The carrying handle of a pool cleaner is a hollow hoop in two shells that meet on its middle plane. You have the front one, 20,000 a year.

Datum: the pivot axis at mid-width, x across, y up the hoop, mm.
- Pivot pins, 10 across, lie on the axis between the knuckle's face at x ±161 and the pin's head at x ±177.3.
- The back shell offers screw bosses at (±184, 15) and expects yours at (±186, 66) and (±42, 206). Its edge has air notches at (±82, 218) and (±18, 219), 12 long and 1.6 deep.
- A foam float fills each upper corner, from (±207, 125) round to (±112, 217), up to 95 thick and 35 to 55 wide, half of it in your shell.
- Corner caps outside have T-lugs, necks 3 thick and 12 long, in the seam at (±208, 160) and (±142, 215).

An adult lifts 210 N by the middle of the top; the shells share it. The hoop floods in use and must drain. It folds flat round the hull's bowed end, which reaches y 186 in the middle and 162 at x ±132. Stay within x ±215, y 225. Sun, chlorine.

The floats set the form: the shell is about 50 mm deep at the upper corners, and slims to 16 mm at the middle of the top, where a hand closes round it.

That slim bar carries the lift. Taken as a beam of 370 mm with 210 N in the middle, the closed section, about 29 × 27 mm with 2.6 mm walls, sees some 10 MPa. ASA yields at several times that, and keeps its colour outdoors.

At each foot a web 2.6 mm thick carries half of the pin's bearing, close to the pin's head. The bore is 10.3 mm, so the handle swings freely.

Injection moulding with a flat parting forms everything from the seam side or the face. Screw heads sink into posts at the feet. The other four bosses stand 1.9 mm proud at the seam and enter the back shell's sockets, which lines up the edges. Notches trap the caps' lugs, and an opening in each foot lets water in and out, while air passes through the back shell's notches at the top.

The model, in CadQuery:

```python
"""Handle front."""

import math
import cadquery as cq

DRAFT, FINE_DRAFT = 1.0, 0.6  # walls; ribs, bores and seats
BOSS_D, PILOT_D, CLEAR_D = 8.4, 3.2, 4.4  # for 3.9 mm thread-forming screws
PIVOT_PIN = dict(d=10, length=16.3)
HANDLE_WALL = 2.6
HANDLE_ROWS = [  # outer edge x, y; inner edge x, y; half thickness at the rim and at the inner edge; blend
    (195, -24, 172, -24, 16, 13, 0), (200, 20, 173, 20, 16, 13, 20), (203.5, 85, 170.5, 85, 19, 14, 10),
    (209.5, 146, 158.5, 135, 45, 28, 20), (203, 210, 152.5, 169, 52, 38, 28), (107, 217.5, 101, 174, 50, 35, 5),
    (59, 219, 62, 191, 16, 14, 5), (0, 219.5, 0, 192, 16, 14, 0)]
HANDLE_RIM, HANDLE_STEP, HANDLE_DRAFT = 10.0, 1.2, 1.5
HANDLE_FOOT = [(-15.6, 12.5, 17), (70, 72), (260, 72)]  # y, z
HANDLE_HUB_R, HANDLE_HUB_X = 14.2, 161.5
FOOT_SCREWS, BACK_SCREWS = [(184, 15)], [(186, 66), (42, 206)]  # those at the back
CAP_LUGS = (185, 296)
KNUCKLE_FACE_X = 161.0
HANDLE_DRAIN = (181.0, 193.0, 2.5)


def slope(degrees):
    return math.tan(math.radians(degrees))


def outline(workplane, corners):
    """A closed outline from a sharp first corner; a corner's third number is its radius."""
    path = workplane.moveTo(*corners[0][:2])
    for before, corner, after in zip(corners, corners[1:], corners[2:] + corners[:1]):
        p = cq.Vector(*corner[:2])
        if len(corner) > 2:
            back = (cq.Vector(*before[:2]) - p).normalized()
            ahead = (cq.Vector(*after[:2]) - p).normalized()
            leg = corner[2] / math.tan(back.getAngle(ahead) / 2)
            start, end = p + back * leg, p + ahead * leg
            path = path.lineTo(start.x, start.y).tangentArcPoint((end.x, end.y), relative=False)
        else:
            path = path.lineTo(p.x, p.y)
    return path.close()


def rod(d, start, end, draft=0.0, at=(0, 0)):
    """An upright cylinder, d across at start, that narrows toward end by draft."""
    length, base = end - start, cq.Vector(*at, start)
    if draft:
        return cq.Solid.makeCone(d / 2, d / 2 - length * slope(draft), length, base)
    return cq.Solid.makeCylinder(d / 2, length, base)


def side_rod(d, start, end):
    """A cylinder along x."""
    return cq.Workplane("YZ", origin=(start, 0, 0)).circle(d / 2).extrude(end - start)


def block(x0, x1, y0, y1, z0, z1, draft):
    """A block that narrows toward z1 by draft."""
    width, depth, narrowing = x1 - x0, y1 - y0, 2 * (z1 - z0) * slope(draft)
    return (
        cq.Workplane("XY", origin=((x0 + x1) / 2, (y0 + y1) / 2, z0))
        .rect(width, depth)
        .workplane(offset=z1 - z0)
        .rect(width - narrowing, depth - narrowing)
        .loft(ruled=True)
    )


def paired(*bodies):
    """Each body and its mirror image on the left."""
    return cq.Workplane("XY").newObject([*bodies, *(body.mirror("YZ") for body in bodies)])


HANDLE_STEPS = [math.dist(a[:2], b[:2]) for a, b in zip(HANDLE_ROWS, HANDLE_ROWS[1:])]


def handle_row(run):
    """The handle's sizes at a distance along its outer edge from the foot, blended at each knee."""
    rates = [[(v - u) / step for u, v in zip(a, b[:6])] for a, b, step in zip(HANDLE_ROWS, HANDLE_ROWS[1:], HANDLE_STEPS)]
    row = [v + rate * run for v, rate in zip(HANDLE_ROWS[0], rates[0])]
    for k in range(1, len(rates)):
        past, blend = run - sum(HANDLE_STEPS[:k]), HANDLE_ROWS[k][6]
        ramp = max(past, 0) if abs(past) >= blend else (past + blend) ** 2 / (4 * blend)
        row = [v + (after - before) * ramp for v, before, after in zip(row, rates[k - 1], rates[k])]
    return row


def handle_station(run):
    """The plane across the handle there (u from the outer edge inward, v through the thickness), its width and
    half thicknesses, and how much a wall grows in that plane at the outer edge, the inner edge and the face."""
    row, before, after = handle_row(run), handle_row(run - 4), handle_row(run + 4)
    across = cq.Vector(row[2] - row[0], row[3] - row[1])
    way = across.normalized()
    edges = [cq.Vector(after[k] - before[k], after[k + 1] - before[k + 1]) for k in (0, 2)]
    slants = [edge.Length / abs(edge.cross(way).z) for edge in edges]
    plane = cq.Plane((row[0], row[1], 0), way, way.cross(cq.Vector(0, 0, 1)))
    return plane, across.Length, row[4], row[5], *slants, math.hypot(1, (after[4] - before[4]) / 8)


def stations(first, last, count):
    return [first + (last - first) * k / count for k in range(count + 1)]


def handle_section(run, inset):
    """Half the handle's thickness: a raised rim, and a face that falls to the inner edge."""
    plane, width, rim, inner, slant_out, slant_in, steep = handle_station(run)
    u0, u1, edge, lean = inset * slant_out, width - inset * slant_in, HANDLE_RIM * slant_out, slope(HANDLE_DRAFT)
    top, side = rim - HANDLE_STEP - inset * steep, inner - inset * steep
    band = [(u0 + top * lean, top, 1.5), (edge, top + 0.6)] if inset else [(rim * lean, rim, 4), (edge, rim, 0.6), (edge + 0.7, top)]
    corners = [(u0 - lean, -1), *band, (u1 - side * 0.1, side, 6.5 - inset), (u1 + 0.1, -1)]
    return outline(cq.Workplane(plane), corners).val()


def handle_form(inset=0.0):
    """A handle shell's surface: straight runs and the blends between them, lofted one by one and sewn."""
    knees = [(sum(HANDLE_STEPS[:k]), HANDLE_ROWS[k][6]) for k in range(1, len(HANDLE_STEPS))]
    breaks = [0, *(run + s * blend for run, blend in knees for s in (-1, 1)), sum(HANDLE_STEPS)]
    skin = [cq.Face.makeFromWires(handle_section(0, inset))]
    for k, (first, last) in enumerate(zip(breaks, breaks[1:])):
        sections = [handle_section(run, inset) for run in stations(first, last, 4 if k % 2 else 1)]
        ends = [cq.Face.makeFromWires(section).Center() for section in (sections[0], sections[-1])]
        span = cq.Solid.makeLoft(sections)
        skin += [face for face in span.Faces() if all((face.Center() - end).Length > 0.01 for end in ends)]
    body = cq.Solid.makeSolid(cq.Shell.makeShell(skin + [face.mirror("YZ") for face in skin]))

    gap = inset * 1.3
    hub = side_rod(2 * (HANDLE_HUB_R - inset), 150, 178 - inset).intersect(
        block(HANDLE_HUB_X + gap, 190 - gap, -30 + gap, 30 - gap, -0.9, 20, FINE_DRAFT)
    )

    foot = outline(
        cq.Workplane("YZ", origin=(-220, 0, 0)),
        [(HANDLE_FOOT[0][0] - 0.5, -2 * inset), (260, -2 * inset), *reversed(HANDLE_FOOT)],
    )
    if inset:
        foot = foot.offset2D(-inset)
    return cq.Workplane(obj=body).union(paired(hub.val())).intersect(foot.extrude(440))


def cap_lug(run):
    """A plane on the outer edge, square to it: u inward, v through the thickness."""
    (x0, y0, *_), (x1, y1, *_) = handle_row(run - 1), handle_row(run + 1)
    along = cq.Vector(x1 - x0, y1 - y0).normalized()
    return cq.Plane(((x0 + x1) / 2, (y0 + y1) / 2, 0), (-along.y, along.x, 0), along)


def handle_drain():
    x0, x1, half = HANDLE_DRAIN
    return cq.Workplane("XY").box(x1 - x0, 7, half + 1, centered=False).translate((x0, HANDLE_FOOT[0][0] - 2, -1))


heads = FOOT_SCREWS
pilots = BACK_SCREWS

pin_end = KNUCKLE_FACE_X + PIVOT_PIN["length"] - 0.3
web = block(pin_end - 2.6, pin_end, -25, 14, -2, 20, -FINE_DRAFT).val()
posts = [rod(d, -2, 25, -DRAFT, at) for places, d in ((heads, 12.4), (pilots, BOSS_D)) for at in places]
notches = [cq.Workplane(cap_lug(run)).center(1, 0.05).box(6, 3.1, 12.4).val() for run in CAP_LUGS]
wells = [
    rod(d, start, end, draft, at)
    for at in heads
    for d, start, end, draft in ((7.8, 4.5, 25, -DRAFT), (CLEAR_D, 1, 5, 0), (BOSS_D + 0.3, -1, 2, 0))
]
pin_bore = side_rod(PIVOT_PIN["d"] + 0.3, 150, pin_end + 1).val()
pilot_bores = [rod(PILOT_D, -2, 12, FINE_DRAFT, at) for at in pilots]

hollow = handle_form(HANDLE_WALL).cut(paired(web, *posts))
shell = (
    handle_form()
    .cut(hollow)
    .union(paired(*(rod(BOSS_D - 0.1, -1.9, 1, 0, at) for at in pilots)))
    .cut(paired(pin_bore, handle_drain().val(), *notches, *wells, *pilot_bores))
)

result = shell
```
